- The standing place at the front of a battery-driven greenhouse cart, for one person in wet boots.
- It lies on a frame of 40 mm square tubes with flush tops, 500 mm wide outside.
- Datum: the centreline of a cross tube. The next support is the front tube, from 107.5 to 147.5 mm ahead. Side tubes run along both edges.
- The bed's 1.5 mm sheet starts at the datum and runs back on the same cross tube.
- The battery box, 500 mm wide, stands on that sheet. Its front wall rises at the datum and covers the step's rear edge.
- The front tube's face has to be covered, and needs a flat band for hazard tape, 492 x 35 mm.
- Load: 800 N, possibly on one foot 100 mm wide.
- Hands and shins touch its edges.
- 300 a year.

A single sheet can be both tread and front cover. The blank is S235, 2.5 mm thick, with a 150 mm deep tread and a lip folded down over the front tube.

Between the two tubes the sheet spans 87.5 mm. With all 800 N on a strip as wide as one foot, bending is 800 x 87.5 / 4 = 17,500 N mm. Over 100 x 2.5² / 6 that is 168 MPa, below the 235 MPa yield.

Wet boots need grip. A turret press embosses 69 raised lentils, 1.2 mm high, in rows crossed at 45 degrees, so some stand across any direction of slip. No special die the size of the step is needed.

The lip is 42.5 mm high. Its bend uses 5 mm, which leaves 37.5 mm of flat for the tape. The free edges are broken by 0.3 mm.

The part in build123d (millimetres):

```python
"""Step."""

from build123d import *

WIDTH = 500
STEP = 150
TUBE = 40
STEP_T = 2.5
EDGE_BREAK = 0.3  # on the edges that a hand or shin meets
LENTIL_L, LENTIL_W, LENTIL_H, LENTIL_PITCH = 24, 3, 1.2, 40
LENTIL_COLUMNS, LENTIL_ROWS, LENTIL_Y = 12, 3, -118
CUT = Mode.SUBTRACT


def bent(path, t):
    """Section of folded sheet. The path runs along one face through its sharp corners; the metal lies to its left."""
    points = [Vector(p) for p in path]
    lefts = [(b - a).normalized().rotate(Axis.Z, 90) for a, b in zip(points, points[1:])]
    others = [p + n * t for p, n in zip(points, [lefts[0], *((a + b) / (1 + a.dot(b)) for a, b in zip(lefts, lefts[1:])), lefts[-1]])]
    with BuildSketch() as section:
        Polygon(*points, *others[::-1], align=None)
        for a, b, corner, other in zip(lefts, lefts[1:], points[1:], others[1:]):
            outer, inner = (corner, other) if a.cross(b).Z > 0 else (other, corner)
            fillet(section.vertices().sort_by_distance(outer)[0], 2 * t)
            fillet(section.vertices().sort_by_distance(inner)[0], t)
    return section.sketch


def cut_edges(part, t, axis, *levels):
    """Both edges of each cut face of a sheet that lies square to the axis at one of those levels."""
    faces = [face for face in part.faces().filter_by(axis) if any(abs(face.center().dot(axis.direction) - level) < 0.01 for level in levels)]
    cuts = [face for face in faces if abs(min(edge.length for edge in face.edges()) - t) < 0.01]
    return ShapeList(edge for face in cuts for edge in face.edges() if edge.length > t + 0.01)


LENTILS = [((k - (LENTIL_COLUMNS - 1 - odd) / 2) * LENTIL_PITCH, LENTIL_Y + (row + odd / 2) * LENTIL_PITCH, 45 - 90 * odd) for odd in (0, 1) for row in range(LENTIL_ROWS) for k in range(LENTIL_COLUMNS - odd)]

with BuildPart() as lentil:
    with BuildSketch():
        SlotOverall(LENTIL_L + 2 * LENTIL_H, LENTIL_W + 2 * LENTIL_H)
    extrude(amount=LENTIL_H, taper=45)
with BuildPart() as step:
    extrude(Plane.YZ * bent([(0, STEP_T), (-STEP, STEP_T), (-STEP, -TUBE)], STEP_T), WIDTH / 2, both=True)
    chamfer(cut_edges(step, STEP_T, Axis.X, -WIDTH / 2, WIDTH / 2) + cut_edges(step, STEP_T, Axis.Z, -TUBE), EDGE_BREAK)
    with Locations(*[Location((x, y, STEP_T), angle) for x, y, angle in LENTILS]):
        add(lentil.part)
    with Locations(*[Location((x, y, 0), angle) for x, y, angle in LENTILS]):
        add(lentil.part, mode=CUT)

result = step.part
```
